- The pivot on which one folding propeller blade turns.
- An M5 bolt runs through it and clamps it between the hub's post and a bar above.
- Between post and bar, from below: a disc spring 0.4 mm thick that stands 0.9 free and should work at 0.55; a 0.5 mm shim; the blade's eye, 9 mm thick; a 1 mm nylon washer.
- Bores of these parts: 8.1 to 8.4 mm.
- The blade must swing by hand while the bolt is fully tight.
- Pull of the blade at top speed: 2.6 kN, square to the bolt.
- Rain and dust; 3,200 a year.

A tight bolt and a free blade only go together if the bolt clamps something other than the blade. So the bush is a rigid spacer, and its length sets the spring: 0.55 + 0.5 + 9 + 1 = 11.05 mm. A tenth more or less would change the blade's friction, so this is the size to watch.

The outside is 8 mm, on which the blade's 8.1 mm bore turns freely. The blade's pull spreads over 8 x 9 mm, or 36 MPa, which is easy for steel. A 5.1 mm hole keeps the bolt close to centre and leaves a wall of 1.45 mm to take the clamping.

Stainless 303 cuts freely and does not rust in the rain. The piece is turned, drilled and parted off the bar in one go. A 0.3 mm chamfer at the top helps blade and washers over the edge.

The part in CadQuery (millimetres):

```python
"""Blade bush."""

import cadquery as cq

BREAK = 0.3  # chamfer of small turned pieces
BLADE_Z = 77
EYE_T = 9
BUSH_D = 8  # the bolt is drawn tight on a bush, on which the blade turns
BLADE_SPRING_ROOM = 0.55
BLADE_SHIM = (8.1, 14, 0.5)
BLADE_WASHER = (8.4, 16, 1)
POST_Z = BLADE_Z - EYE_T / 2 - BLADE_SHIM[2] - BLADE_SPRING_ROOM
BAR_Z = BLADE_Z + EYE_T / 2 + BLADE_WASHER[2]
BAR_HOLE_D = 5.1

bush = (
    cq.Workplane("XY")
    .circle(BUSH_D / 2)
    .extrude(BAR_Z - POST_Z)
    .faces(">Z")
    .edges()
    .chamfer(BREAK)
    .faces(">Z")
    .workplane()
    .hole(BAR_HOLE_D)
)

result = bush
```
